A round circuit board, 58 mm across, sticks out at the back of the drive that tilts the rover's camera head. It needs a cover against dust and rain. One a year.

Datum: the flat plate round it, square to the drive's axis, with a 64 mm bore. The board's outer face stands 9.1 mm beyond the plate, and needs 7 mm above it for parts and plugs. The plate offers three M3 threads on a 74 mm circle, at 90°, 210° and 330°.

A 5 mm lead comes in from the side at 0°. Its plugs need a 13 mm hole, which a slit rubber bush, 12 mm long, then seals round the lead. The bush holds the lead 2.5 mm off its middle. The lead should pass just over the board.

A camera's flank lies 22 mm from the plate. Across, there is room for 90 mm. The cover comes off whenever the board is changed; the camera is taken off first.

The space in front of the camera is the tight dimension, so I make a shallow cup 20 mm high, with an end wall of only 1.5 mm. That leaves 2 mm to the camera and 9.4 mm over the board. It is turned from 6061-T6, since at one piece a round cup is quickest on the lathe.

The side wall is thick on purpose: 64 mm inside, 84 outside, so 10 mm. The three M3 screws run straight through it from the front, with countersunk heads that take none of the 2 mm gap. Screws and cover come out only once the camera is off. The same wall gives the rubber bush a long seat, where a thin one would let it tip. A thin bead of liquid gasket on the rim, inside the screws, keeps rain out of the joint with the plate; it is renewed each time the cover comes off.

The 13 mm side hole is centred 11 mm above the plate. It lies wholly in the wall, with 4.5 mm of metal below. The bush goes in with its off-centre hole away from the plate, so the lead runs 13.5 mm above the plate and its underside passes 1.9 mm over the board. In the middle of the hole it would strike the board's edge.

CAD program (CadQuery, mm):

```python
"""Board cover."""

import cadquery as cq

CLEAR = {2: 2.4, 3: 3.4, 4: 4.5, 5: 5.5, 6: 6.6, 8: 9.0}  # ISO 273 clearance holes
LEAD_IN = 0.5
BOARD_ROOM = 64
BOARD_COVER = (84, 20)
BOARD_COVER_PCD = 74
BOARD_LEAD_D = 13
BOARD_LEAD_Z = 11

(d, h), room = BOARD_COVER, BOARD_ROOM
m = 3

cover = cq.Workplane("XY").circle(d / 2).extrude(h).faces(">Z").edges().chamfer(LEAD_IN)
cover = cover.cut(cq.Workplane("XY").circle(room / 2).extrude(h - 1.5))

# Clearance holes for screws of size m, countersunk for ISO 10642
cover = (
    cover.faces(">Z")
    .workplane(origin=(0, 0, h))
    .polarArray(BOARD_COVER_PCD / 2, 90, 360, 3)
    .cskHole(CLEAR[m], round(2.24 * m + 0.05, 2), 90)
)

# the drive's lead and its plugs
lead = cq.Workplane("YZ", origin=(0, 0, BOARD_LEAD_Z)).circle(BOARD_LEAD_D / 2).extrude(d)
cover = cover.cut(lead)

result = cover
```
